- Link between the shoulder and elbow joints of a robot arm. The shoulder lifts it, so every gram counts.
- Datum: centre of the shoulder joint's face; z runs to the elbow's face at 543 mm.
- Shoulder face: 146 mm across, recess 120 × 3 mm deep, twelve M5 threads on a 132 mm circle from 15° in 30° steps, 3 mm dowel at 0°.
- Elbow face: 114 mm across, recess 72 × 3 mm, twelve M5 on 86 mm, same angles, dowel at 180°. The elbow goes on first.
- A slip-on cover will hide the shoulder screws, flush with 146 mm. It goes over the tube's elbow end before the elbow is fitted.
- Wiring runs through it, tied near the shoulder and held at the elbow by a grommet for a 63 mm hole.
- Hose clips: three M4 in line, 15 mm apart, centred at z 121 and 391, on the 180° side.
- Peak bending 433 Nm. IP54. 1,000 a year.

A light, stiff link is a wide tube with a thin wall. This one tapers from 122 to 108 mm and flares to 114 mm at the elbow, with a wall of about 4 mm that thickens to about 7 mm at both ends. At the waist 433 Nm gives 13 MPa on 32.8 cm³.

At this volume a gravity die casting in A356 pays. A sand core forms the inside, which narrows at the elbow, and only the ends, seats and threads are machined.

The shoulder screws sit outside the tube, on a 141 mm flange that leaves 2.5 mm a side for the cover. The elbow screws sit inside, on a 10 mm end wall, and a long driver reaches them from the open root. An 8 mm bar cast across the root holds the wiring tie. It runs between the screw lines, so it doesn't block the driver.

Each clip pad has a boss behind it. The M4 threads are blind, so water can't get in.

CAD program (build123d, mm):

```python
"""Upper arm."""

import math
from dataclasses import dataclass
from functools import cache
from build123d import *

UPPER_ARM = 700
EDGE = 0.4  # lead-in on pilots and seats, and break of outer edges
PILOT_PLAY = 0.1
STOCK = 1.5  # that a core leaves on a machined face
PRINT = 20  # by which a core stands out of its casting
SPIGOT = 2.5  # length of a pilot; its recess is 0.5 deeper
BOLTS = [15 + 30 * k for k in range(12)]  # angles of every flange's screws; the dowel is at 0 at the shoulder and at 180 at the elbow
PITCH = {2: 0.4, 2.5: 0.45, 3: 0.5, 4: 0.7, 5: 0.8, 6: 1, 8: 1.25, 12: 1, 14: 1, 16: 1.5}  # M12 to M16 are fine
CLEAR = {2: 2.4, 2.5: 2.9, 3: 3.4, 4: 4.5, 5: 5.5, 8: 9}
HEAD = {2: 3.8, 2.5: 4.5, 3: 5.5, 4: 7, 5: 8.5, 8: 13}  # ISO 4762
DOWEL, DOWEL_DEPTH = 3, 5
CAP_WALL = 2.5
CARRIER = 2.5
BOARD_GAP = 5
READER = 3.5
MAGNET_RING = 3
AIR_GAP = 0.5
BEARING_SHOULDER = 1
FACE_CORD = 1.5
SEAM_SEAL = (1.8, 3)
SKIRT_GAP, SKIRT_STEP = 0.4, 0.4  # a side: round the reducer, and the shoulder of the lip ring's seat


def screw_length(grip, size):
    """The shortest stock screw that goes 1.5 diameters into its thread."""
    return next(n for n in (5, 6, 8, 10, 12, 16, 20, 25, 30, 35, 40, 45) if n >= grip + 1.5 * size)


@dataclass(frozen=True)
class Drive:
    """A drive board: radius, the flats at +x and -y that leads pass, and the mouths of its sockets"""
    r: float
    flat_x: float
    flat_y: float
    axis: tuple  # bus socket, facing -x, for the harness in the joint's own cable tube
    branch: tuple  # bus socket, facing +x, for the harness in the branch
    motor: tuple  # facing +x
    encoder: tuple  # facing -y
    brake: tuple  # facing -y
    pegs: tuple  # holes for the sockets' pegs
    window: tuple  # length and width of the slot in the middle: the bus plug passes it when the board is changed
    bridge: tuple  # x, y, width and length of the gap pad under the power switches


LARGE_DRIVE = Drive(47.5, 35, -42, axis=(-14, -18.5), branch=(17, 18.5), motor=(24.5, -3), encoder=(-6, -39.5), brake=(8, -39.5),
                    pegs=((-7.4, -24.8), (-7.4, -12.2), (10.4, 12.2), (10.4, 24.8)), window=(24, 16), bridge=(26, -3, 15, 28))


@dataclass(eq=False)
class Size:
    """One size of joint. Its z runs from the output seam toward the cap, and x toward the branch."""
    name: str
    d: float  # barrel and branch
    drop: float  # seam to branch axis
    rise: float  # branch axis to the cap's face
    reach: float  # joint axis to the branch's face
    blend: float  # between barrel and branch
    cap_face: float  # inside the cap ring
    cap_circle: float
    cap_screw: float
    wall: float
    mouth: float  # opening under the cap
    branch: tuple  # the branch's face: pilot, bolt circle, screw
    bolt: float  # on both sides of the reducer
    pilot: float  # of the output flange in its link
    flange: float  # thickness of the output flange
    rim: float  # diameter that the skirt clears
    gear: tuple  # hat-type strain wave unit: catalogue size, outer ring, its bolt circle, its height
    gear_rating: float  # N m of the high-torque series, for its rated life at 2000 rpm
    spline: tuple  # circular spline: outside, bolt circle, height of the whole unit
    flex: float  # bore of the flexspline
    hat: tuple  # its rigid rim: bore, thickness
    gear_seal: tuple  # of the crossed-roller bearing: shaft, outside, width
    web: float  # bulkhead that the circular spline is screwed to
    seal: tuple  # shaft, outside, width
    bearing: tuple  # number, bore, outside, width
    circlip: tuple  # snap ring SW: groove, outside, thickness
    tube: tuple  # cable tube: bore, outside
    tube_bearing: tuple  # at its encoder end: number, bore, outside, width
    shaft_bores: tuple  # at the gear and at the brake
    relief: float  # bore between them in the joints that the shoulder lifts, whose shaft and output flange are lightened; else 0
    motor: tuple  # stator outside, stator bore, rotor bore, stack, end turns
    winding: float  # N m an ampere rms
    cartridge: tuple  # outside, flange, bolt circle, screw
    brake: tuple  # outside, thickness, N m
    posts: tuple  # circle and screw of brake and standoffs
    drive: Drive
    torque: tuple  # N m: motor without end; joint without end (the lesser of 0.75 x motor x ratio and the gear's average limit); joint peak
    speed: float  # degrees a second
    grams: tuple  # the reducer by its catalogue; stator, rotor and brake estimated from their sizes

    def __post_init__(s):
        """The stack from the output to the cap."""
        s.top = s.drop + s.rise - 2 * CAP_WALL
        s.z_ring = s.flange + s.gear[3]
        s.z_gear = s.flange + s.spline[2]
        s.z_front = s.flange + 4  # front bearing
        s.z_web = s.z_gear + s.web
        s.z_seat = s.z_web + s.bolt + 0.5  # the cartridge stands over the screw heads
        s.z_stack = s.z_seat + s.motor[4] + 0.5
        s.z_rear = s.z_stack + s.motor[3] + s.motor[4] + 1.5  # the cartridge's floor
        s.z_fixed = s.z_rear + BEARING_SHOULDER  # rear bearing: it takes the wave generator's thrust both ways
        s.lead_hole = s.motor[4] + 2  # in the cartridge's wall, beside the end turns
        s.z_leads = s.z_rear - 0.3 - s.lead_hole / 2
        s.z_brake = s.z_rear + s.bearing[3] + 2
        s.z_rings = s.z_brake + s.brake[1] + 0.5  # magnet rings
        s.z_carrier = s.z_rings + 2 * (MAGNET_RING + AIR_GAP) + READER
        s.z_board = s.z_carrier + CARRIER + BOARD_GAP
        s.recess = s.spline[1] + HEAD[s.bolt] + 1
        s.cam_seat, s.cam_flats = s.bearing[1] + 3, s.bearing[1] + 1
        s.disc_seat, s.disc_flats = s.bearing[1] - 0.5, s.bearing[1] - 2.5
        s.ring_seat = s.bearing[1] - 3.5
        s.hub = s.tube_bearing[2] + 2.5  # of the carrier: it centres the reader
        s.reader_circle, s.reader = s.hub + 11.5, s.hub + 20.5
        s.grommet_seat = s.tube[0] - 4  # in the carrier
        s.face_seal = s.hat[0] + 3 + FACE_CORD  # mean diameter
        s.seam_seat = s.rim + 2 * (SKIRT_GAP + SKIRT_STEP)
        s.track = s.seam_seat - 2 * SEAM_SEAL[0]  # the output flange's hard rim, on which the lip runs
        s.flange_circle = s.track - 8
        s.key_hole, s.key_pass = s.bolt + 0.5, s.bolt + 1  # for the driver: in the bulkhead, and in the rims of cartridge, carrier and drive
        s.head_pocket = HEAD[s.bolt] + 0.5  # under each key hole: the captive screw rides up into it while the joint is set on its link
        s.z_pocket = screw_length(s.z_ring, s.bolt) + s.bolt + 0.5
        s.key_notch, s.key_notch_depth = 2 * s.bolt, s.top - s.z_carrier + 6.5  # in the mouth, in line with each key hole


SHOULDER = Size("Shoulder", d=146, drop=102, rise=84, reach=89, blend=12, cap_face=124, cap_circle=135, cap_screw=3,
                wall=6.5, mouth=127, branch=(120, 132, 5), bolt=5, pilot=120, flange=5, rim=142, gear=(32, 142, 132, 28), gear_rating=178, spline=(110, 100, 42), flex=80,
                hat=(114, 3.6), gear_seal=(110, 120, 6), web=8, seal=(52, 65, 7), bearing=(6808, 40, 52, 7), circlip=(39, 43.6, 1.5), tube=(22, 25), tube_bearing=(6705, 25, 32, 4), shaft_bores=(32, 30), relief=0,
                motor=(104, 72, 47, 39, 7), winding=0.25, cartridge=(109, 125, 117, 4), brake=(94, 18, 5), posts=(69, 3), drive=LARGE_DRIVE,
                torque=(5.0, 281, 433), speed=120, grams=(2940, 1150, 690, 720))
ELBOW = Size("Elbow", d=114, drop=81, rise=68, reach=68, blend=9, cap_face=93, cap_circle=104, cap_screw=2.5,
             wall=4.5, mouth=98, branch=(72, 86, 5), bolt=4, pilot=90, flange=4, rim=110, gear=(25, 110, 102, 22), gear_rating=87, spline=(85, 77, 34), flex=61,
             hat=(88, 3.3), gear_seal=(85, 94, 5), web=6, seal=(42, 52, 5), bearing=(6806, 30, 42, 7), circlip=(29, 33.6, 1.5), tube=(17, 20), tube_bearing=(6704, 20, 27, 4), shaft_bores=(26, 23), relief=32,
             motor=(80, 54, 37, 26, 6), winding=0.16, cartridge=(84, 96, 90.5, 3), brake=(78, 14, 2), posts=(69, 3), drive=LARGE_DRIVE,
             torque=(2.0, 140, 204), speed=180, grams=(1310, 465, 235, 390))
UPPER_LENGTH = UPPER_ARM - SHOULDER.reach - ELBOW.reach
UPPER_ROOT, UPPER_WAIST, UPPER_WALL = 122, 108, 4
UPPER_STATIONS = (34, 440, 490, 522)  # taper begins, waist, middle of the flare, flare ends
ROOT_FLANGE, ROOT_THICK, TOP_THICK, TOP_BORE = 141, 9, 10, 63
TIE_BAR, TIE_BAR_AT = 8, 10  # cast across the root for the harness, between the lines of the elbow's screws
ROOT_SEAT, TOP_SEAT, BACK_FACE = 121, 97, 4  # where the milled seats of the screws end, and how high they are cleared
PADS, PAD_LENGTH, PAD_WIDTH, PAD_RISE, PAD_PITCH = (121, 391), 76, 18, 1, 15
PAD_THREAD, PAD_BOSS = 6, 11  # depths from the pad's face: of the blind threads, and of the boss that holds them


def polar(r, angle, z=0):
    return (r * math.cos(math.radians(angle)), r * math.sin(math.radians(angle)), z)


def circle(d, angles, z=0, on=Location()):
    """Places on a bolt circle, each with its z out of the face."""
    return [on * Pos(polar(d / 2, a, z)) for a in angles]


def under(places):
    """The same places, for a face that looks the other way."""
    return [p * Rot(180, 0, 0) for p in places]


def radial(r, angle, z):
    """A place on a round face, with its z pointing outward."""
    return Plane(polar(r, angle, z), x_dir=(0, 0, 1), z_dir=polar(1, angle)).location


def broken(corners):
    """A closed outline of (r, z); a third number chamfers that corner."""
    points = []
    for before, (r, z, *size), after in zip(corners[-1:] + corners, corners, corners[1:] + corners[:1]):
        for other in (before, after) if size else ():
            share = size[0] / math.dist((r, z), other[:2])
            points.append((r + (other[0] - r) * share, z + (other[1] - z) * share))
        points += [] if size else [(r, z)]
    return points


def section(corners):
    """The sketch of a turned outline."""
    with BuildSketch(Plane.XZ) as sketch:
        with BuildLine():
            Polyline(broken(corners), close=True)
        make_face()
    return sketch.sketch


def sleeve(bore, outside, low, high, *chamfer):
    """The outline of a plain ring."""
    inner = chamfer if bore else ()
    return [(bore / 2, low, *inner), (outside / 2, low, *chamfer), (outside / 2, high, *chamfer), (bore / 2, high, *inner)]


def turned(corners):
    with BuildPart() as part:
        revolve(section(corners), Axis.Z)
    return part.part


def cut(places, corners):
    """Takes a turned tool's shape away at each place."""
    tool = turned(corners)
    add([place * tool for place in places], mode=Mode.SUBTRACT)


def bore(places, d, depth, above=0):
    """Through holes, counterbores and spot faces."""
    cut(places, sleeve(0, d, -depth, above))


def drill_depth(size, thread):
    return thread + 3 * PITCH[size]


def tap(places, size, thread):
    """Blind tapped holes."""
    core, depth = (size - PITCH[size]) / 2, drill_depth(size, thread)
    cut(places, [(0, 0), (size / 2, 0), (size / 2, -thread), (core, -thread), (core, -depth), (0, -depth - 0.36 * core)])


def ream(places, d, depth):
    """Blind H7 dowel holes."""
    core = d / 2 - 0.1
    cut(places, [(0, 0), (d / 2, 0), (d / 2, -depth), (core, -depth), (core, -depth - 1), (0, -depth - 1 - 0.36 * core)])


def filled(outline):
    return [(0, outline[0][1]), *outline, (0, outline[-1][1])]


def upper_radius(z):
    """Along the long taper."""
    return (UPPER_ROOT - (UPPER_ROOT - UPPER_WAIST) * (z - UPPER_STATIONS[0]) / (UPPER_STATIONS[1] - UPPER_STATIONS[0])) / 2


def pad_face(z):
    return radial(upper_radius(z) + PAD_RISE, 180, z)


def pad_holes():
    return [pad_face(z) * Pos(k * PAD_PITCH, 0) for z in PADS for k in (-1, 0, 1)]


def upper_arm_skin(stock=0):
    """A tube that tapers from the root flange to a waist and flares under the elbow, with its two pads."""
    root, waist, top, flange = UPPER_ROOT / 2, UPPER_WAIST / 2, ELBOW.d / 2, ROOT_FLANGE / 2 + STOCK
    taper, narrow, middle, flared = UPPER_STATIONS
    low, high = -SPIGOT - stock, UPPER_LENGTH + SPIGOT + stock
    with BuildPart() as skin:
        with BuildSketch(Plane.YZ):
            with BuildLine():
                Polyline((top, flared), (top, high), (0, high), (0, low), (flange, low), (flange, ROOT_THICK + 1), (root - 1, ROOT_THICK + 3.5),
                                (root, taper - 8), (root, taper), (waist, narrow))
                Spline((waist, narrow), (waist + 0.8, middle), (top, flared), tangents=[(waist - root, narrow - taper), (0.1, 1)])
            make_face()
        revolve(axis=Axis.Z)
        for z in PADS:
            with BuildSketch(Plane(pad_face(z))):
                RectangleRounded(PAD_LENGTH, PAD_WIDTH, 6)
            extrude(amount=-5.5, taper=-62)
    return skin.part


def upper_arm_core():
    """It leaves a boss under each pad, so that the pad's holes are blind, and the tie bar"""
    root, waist, neck, back = UPPER_ROOT / 2 - UPPER_WALL, UPPER_WAIST / 2 - UPPER_WALL, TOP_BORE / 2 - STOCK, UPPER_LENGTH - TOP_THICK - STOCK
    with BuildPart() as core:
        revolve(section(filled([(root - 4, -PRINT), (root - 4, ROOT_THICK + 10), (root - 0.3, UPPER_STATIONS[0] + 16), (waist, UPPER_STATIONS[1]), (waist, back),
                                (neck, back), (neck, UPPER_LENGTH + 2 * PRINT)])), Axis.Z)
        for z in PADS:
            with BuildSketch(Plane(pad_face(z)).offset(-PAD_BOSS)):
                SlotCenterToCenter(2 * PAD_PITCH, 6)
            extrude(amount=PAD_BOSS - 3, taper=-25, mode=Mode.SUBTRACT)
        with Locations((0, 0, TIE_BAR_AT)):
            Cylinder(TIE_BAR / 2, UPPER_ROOT, rotation=(90, 0, 0), mode=Mode.SUBTRACT)
    return core.part


@cache
def make_upper_arm():
    top = Pos(0, 0, UPPER_LENGTH)
    with BuildPart() as arm:
        add(upper_arm_skin())
        add(upper_arm_core(), mode=Mode.SUBTRACT)
        for face, pilot in ((Rot(180, 0, 0), SHOULDER.branch[0]), (top, ELBOW.branch[0])):
            spigot = (pilot - PILOT_PLAY) / 2
            cut([face], [(spigot, 0), (80, 0), (80, SPIGOT), (spigot - EDGE, SPIGOT), (spigot, SPIGOT - EDGE)])
        bore([top], TOP_BORE, TOP_THICK, above=SPIGOT)
        bore([Pos(0, 0, UPPER_LENGTH - TOP_THICK)], TOP_SEAT, BACK_FACE)
        cut([Location()], sleeve(ROOT_SEAT, 160, ROOT_THICK, ROOT_THICK + BACK_FACE))
        cut([Location()], sleeve(ROOT_FLANGE, 160, -SPIGOT, ROOT_THICK))
        bore(circle(SHOULDER.branch[1], BOLTS, ROOT_THICK), CLEAR[5], ROOT_THICK)
        bore(circle(ELBOW.branch[1], BOLTS, on=top), CLEAR[5], TOP_THICK)
        ream(under(circle(SHOULDER.branch[1], [0])) + circle(ELBOW.branch[1], [180], on=top), DOWEL + 0.05, DOWEL_DEPTH)
        tap(pad_holes(), 4, PAD_THREAD)
    return arm.part


result = make_upper_arm()
```
